Job: close a ferrule onto a 3.18 mm tube in a solvent cap's port, by finger, at up to 150 N mm. The tube is fed through from above.

Zero is the port's floor. The port is 1/4-28 UNF (6.35 × 0.907 mm) in PTFE, with its mouth at 8.4 mm and its thread ending at 1.4 mm. The ferrule's base is 5.15 mm across and ends flat at 2.8 mm. Its nose rises another 0.8 mm, tapering from 4.0 to 3.8 mm outside, with a 3.3 mm bore. The nose must close by about 0.3 mm on diameter, which takes some 100 N radially, and then must not be wedged further.

Neighbouring fittings stand 12.25 mm away, centre to centre. Nothing may rise above 33 mm. Users must see at a glance which tube size it takes. Solvent drips and a 121 °C autoclave apply. Make 20,000 a year.

The nut is a hollow screw with a cone inside its tip. The cone, 20° a side and 4.05 mm wide at its mouth, meets the nose half a turn before the tip lands on the ferrule's base. That half turn closes the nose by 0.33 mm; then the base takes the thrust.

Little wall is left round the cone: about 0.6 mm under the thread's root at the mouth and 0.8 mm where the nose bears. Hoop stress is roughly 100/(2π × 0.9 × 0.8) ≈ 22 MPa. PP would creep, so it is PEEK, injection moulded in green to mark the tube size.

The 3.4 mm throat clears the tube, and a funnel below the 5.2 mm wide head bore guides it in. The head is 9.8 mm across, which leaves about 2.5 mm to its neighbour, and 10.4 mm high. Its 36 flutes run along the mould's pull. Tight, the nut ends 25.9 mm above the floor.

The part in FreeCAD (millimetres):

```python
"""Green nut. Heights run up from its tip, which is 2.8 mm above the port's floor when the nut is tight."""

import FreeCAD as App
import Part
from FreeCAD import Vector
import math

DRAFT = 0.6  # degrees; threads and short bores that fit have none
SLOPE = math.tan(math.radians(DRAFT))
UNF_D = 6.35
UNF_PITCH = 0.907
HEAD_D, HEAD_H, HEAD_TOP_D, HEAD_CHAMFER = 9.8, 10.4, 8.2, 0.5
FLUTES, FLUTE_DEPTH, CREST_R, VALLEY_R = 36, 0.45, 0.3, 0.1  # depth before rounding
SHANK_L = 12.7
TIP_CHAMFER = 0.5
NUT_MOUTH = 5.2
NUT_FLARE = 0.3
NUT_BEVEL = 0.5
MOUTH_DEPTH, FUNNEL_H = 8, 1.5
TOP = SHANK_L + HEAD_H
LARGE_BORE = 3.3
NOSE_H = 0.8
NOSE_WALL = 0.25
CONE_ANGLE, CLOSING = 20, 180  # degrees; the last half turn closes the nose by 0.33 on the diameter
CONE = math.tan(math.radians(CONE_ANGLE))
TUBE_PLAY = 0.1  # a nut's throat is so much wider than its ferrule's bore
TOUCH_Z = NOSE_H - UNF_PITCH * CLOSING / 360  # where the cone is as wide as the nose's end
THROAT_Z = TOUCH_Z + (NOSE_WALL - TUBE_PLAY / 2) / CONE  # where the cone ends


def outline(corners, radii):
    """A closed wire through the corners, each rounded to its radius (0 leaves it sharp)."""
    bends = []
    for k, (corner, radius) in enumerate(zip(corners, radii)):
        back = (corners[k - 1] - corner).normalize()
        ahead = (corners[(k + 1) % len(corners)] - corner).normalize()
        if radius:
            half = back.getAngle(ahead) / 2
            reach = radius / math.tan(half)
            middle = corner + (back + ahead).normalize() * (radius / math.sin(half) - radius)
            bends.append((corner + back * reach, middle, corner + ahead * reach))
        else:
            bends.append((corner, corner, corner))
    edges = []
    for k, (start, middle, end) in enumerate(bends):
        if radii[k]:
            edges.append(Part.Arc(start, middle, end).toShape())
        edges.append(Part.LineSegment(end, bends[(k + 1) % len(bends)][0]).toShape())
    return Part.Wire(edges)


def turn(points, radii=None):
    """The solid that a profile of (radius, height) points sweeps around the z axis."""
    corners = [Vector(r, 0, z) for r, z in points]
    profile = Part.Face(outline(corners, radii or [0] * len(corners)))
    return profile.revolve(Vector(0, 0, 0), Vector(0, 0, 1), 360)


def make_screw(flare, bevel, *tip):
    """The nut's body, still solid: a fluted head on a 1/4-28 shank that ends in that tip."""
    knurls = []
    for level, inset in (SHANK_L + bevel, 0), (TOP, HEAD_H * SLOPE):
        point = HEAD_D / 2 - inset + (CREST_R - inset) / 2  # of a rib before it is rounded
        corners = []
        for k in range(2 * FLUTES):
            r, angle = point - k % 2 * FLUTE_DEPTH, math.radians(k * 180 / FLUTES)
            corners.append(Vector(r * math.cos(angle), r * math.sin(angle), level))
        knurls.append(outline(corners, [CREST_R - inset, VALLEY_R + inset] * FLUTES))
    head = Part.makeLoft(knurls, True, True)
    head = head.cut(turn([(HEAD_TOP_D / 2, TOP), (HEAD_D / 2, TOP - HEAD_CHAMFER), (HEAD_D / 2, TOP)]))
    shank = turn([*tip, (UNF_D / 2 - TIP_CHAMFER, 0), (UNF_D / 2, TIP_CHAMFER), (UNF_D / 2, SHANK_L),
                  (HEAD_D / 2 - FLUTE_DEPTH, SHANK_L + bevel), (0, SHANK_L + 1)],
                 [0] * len(tip) + [0, 0, flare, 0, 0])
    return head.fuse(shank)


def hollow(bore, start, mouth):
    """The outline of a drafted bore that rises from start and opens by a funnel into the head's mouth."""
    floor = TOP - MOUTH_DEPTH
    funnel = floor - FUNNEL_H
    return [(bore / 2, start), (bore / 2 + (funnel - start) * SLOPE, funnel), (mouth / 2 - MOUTH_DEPTH * SLOPE, floor), (mouth / 2, TOP), (0, TOP)]


bore = LARGE_BORE

mouth, throat = bore / 2 + NOSE_WALL + TOUCH_Z * CONE, bore + TUBE_PLAY
nut = make_screw(NUT_FLARE, NUT_BEVEL, (0, 0))
nut = nut.cut(turn([(0, 0), (mouth, 0), *hollow(throat, THROAT_Z, NUT_MOUTH)]))

result = nut
Part.show(result)
```
